Inside a model forklift, a level plate separates the motor below from the battery box above. Datum: x rearward from the front axle, y to the right of centre.

- Side walls: inner faces 49 mm apart, 3 mm thick, with slots 9.5 × 3 at x = 31 and 75.
- A rear wall's face is at x = 87.
- Two motor supports push up tabs 9.5 long and 3 thick at x = 53, y = ±11.
- The gearbox top is 0.5 mm below, with a foam pad between.
- The battery box, 68 × 48 mm and about 90 g with cells, is taped on top from x = 18 to 86.
- A snap-in socket for a 3 mm panel, 4.6 mm along x and 9 mm across its latches, sits at x = 13, y = −8.
- A mast plate has its rear edge at x = 7.5, from y = −12.75 to −9.75. A knock can press it rearward with 43 N.
- Pressed together by hand, no glue.
- Needed: 20,000 a year.

The socket lies ahead of the battery box, so the plate has a tongue there, 15 mm wide, that ends at x = 8. The main plate starts at x = 17. All of it is 3 mm plywood, cut by laser, which suits both the socket's panel thickness and the 3 mm slots.

The cut-out is 4.8 × 9.2 mm, 0.2 mm over the socket each way. It leaves a strip 2.6 mm wide at the tongue's front, and this strip meets the mast plate after 0.5 mm. The 43 N acts 1.35 mm from the strip's end and bends it with about 42 N mm, or 12 MPa. The face grain runs across the truck, along the strip, so it can bear that.

The rear side tabs have a solid front end that locates the plate and a long spring finger behind. The front pair has fingers at both ends, so the two pairs do not fight over position.

CAD program (build123d, mm):

```python
"""Deck."""

from build123d import *

T = 3  # sheet thickness, and width of every slot; set to each batch of sheet as measured
SHORT_TAB = 9.5
TAB_PRESS = 0.15  # over its crowns a tab is this much longer than its slot, +-0.05 with the kerf set to each batch
TAB_LEAD, TAB_LEAD_L = 0.3, 1  # lead-in from tip to crown, 17 degrees
TAB_WAIST = 0.5  # from crown to root a finger falls back, clear of the slot's wall
FINGER = 2.3  # from the end of a tab to the middle of its relief slit
SLIT = 0.4
SLIT_DEPTH = 4.5
FREE_FINGER_L = 7  # inside the body, fingers are cut free on both sides
CORNER_R = 2
WHEELBASE = 75
GEARBOX_W = 18.8
INNER_Y = 24.5  # half the room between the sides
REAR_PLATE_X = 87
DECK_FRONT_X = 17
TONGUE_X, TONGUE_W = 8, 15  # a tongue on the deck carries the motor's socket
DECK_TABS_X = (31, WHEELBASE)
SEAT_PLAY = 0.2  # of the gearbox between its two supports (the cheeks), and of the socket in the deck
CHEEK_HEAD_X = 53
CHEEK_Y = (GEARBOX_W + SEAT_PLAY + T) / 2
PLUG_X, PLUG_Y = 13, -8
PLUG_T = 3.2
PLUG_W = 5
SOCKET_WALL = 0.7
SOCKET_T, SOCKET_W = PLUG_T + 2 * SOCKET_WALL, PLUG_W + 2 * SOCKET_WALL
LATCH_GAP = 0.6
LATCH_Y = SOCKET_W / 2 + LATCH_GAP + SOCKET_WALL
MIN_Y = (Align.CENTER, Align.MIN)


def finger_flank(crown_x, outward, waist=TAB_WAIST):
    """A finger's working edge, from its root on y = 0 over its crown to its tip; it bulges toward outward (+1 or -1)."""
    crown = (crown_x, T - TAB_LEAD_L)
    with BuildLine(mode=Mode.PRIVATE) as flank:
        TangentArc(crown, (crown_x - outward * waist, 0), tangent=(0, -1))
        TangentArc(crown, (crown_x - outward * TAB_LEAD, T), tangent=(0, 1))
    return flank.line


def solid_flank(x, outward):
    """A tab's end that has no finger, with the same lead-in."""
    with BuildLine(mode=Mode.PRIVATE) as flank:
        Polyline((x, 0), (x, T - TAB_LEAD_L), (x - outward * TAB_LEAD, T))
    return flank.line


def between_flanks(flanks):
    with BuildSketch() as face:
        with BuildLine():
            add(flanks)
            for end in (0, -1):
                Line(*[tuple(flank.vertices().sort_by(Axis.Y)[end]) for flank in flanks])
        make_face()
    return face.sketch


def spring_tab(length, depth, fingers, press, waist):
    """A tab that stands toward +y on an edge, and the slits that let its fingers spring.

    fingers: the ends (-1, +1) that have one. An end without is solid: it locates the tab and takes knocks.
    """
    crown_x = length / 2 + press / len(fingers)
    flanks = [finger_flank(side * crown_x, side, waist) if side in fingers else solid_flank(side * length / 2, side) for side in (-1, 1)]
    with BuildSketch() as slits:
        with Locations(*[(side * (length / 2 - FINGER), T - depth) for side in fingers]):
            Rectangle(SLIT, depth, align=MIN_Y)
        if depth == FREE_FINGER_L:
            with Locations(*[(side * (crown_x - waist + SLIT / 2), T - depth) for side in fingers]):
                Rectangle(SLIT, depth - T, align=MIN_Y)
    return between_flanks(flanks), slits.sketch


def add_tabs(length, *places, depth=SLIT_DEPTH, fingers=(-1, 1), press=TAB_PRESS, waist=TAB_WAIST):
    """Spring tabs on the open sketch; a place is (x, y, the angle in which the tab points)."""
    tab, slits = spring_tab(length, depth, fingers, press, waist)
    with Locations(*[Location((x, y), angle - 90) for x, y, angle in places]):
        add(tab)
        add(slits, mode=Mode.SUBTRACT)


def add_locating_tabs(length, finger, *places):
    """Tabs with one solid end and one long finger, on the right (+1) or left (-1) as the tab points"""
    add_tabs(length, *places, depth=FREE_FINGER_L, fingers=(finger,))


door_tab_x, rear_tab_x = DECK_TABS_X
with BuildPart() as deck:
    with BuildSketch() as face:
        with Locations((DECK_FRONT_X, 0)):
            Rectangle(REAR_PLATE_X - DECK_FRONT_X, 2 * INNER_Y, align=(Align.MIN, Align.CENTER))
        with Locations((TONGUE_X, PLUG_Y)):
            Rectangle(DECK_FRONT_X - TONGUE_X, TONGUE_W, align=(Align.MIN, Align.CENTER))
        fillet(face.vertices().group_by(Axis.X)[0], CORNER_R)
        with Locations((PLUG_X, PLUG_Y)):  # the socket's cut-out
            Rectangle(SOCKET_T + SEAT_PLAY, 2 * LATCH_Y + SEAT_PLAY, mode=Mode.SUBTRACT)
        with Locations((CHEEK_HEAD_X, -CHEEK_Y), (CHEEK_HEAD_X, CHEEK_Y)):
            Rectangle(SHORT_TAB, T, mode=Mode.SUBTRACT)
        for s in (-1, 1):
            add_tabs(SHORT_TAB, (door_tab_x, s * INNER_Y, s * 90), depth=FREE_FINGER_L)
            add_locating_tabs(SHORT_TAB, s, (rear_tab_x, s * INNER_Y, s * 90))
    extrude(amount=T)

result = deck.part
```
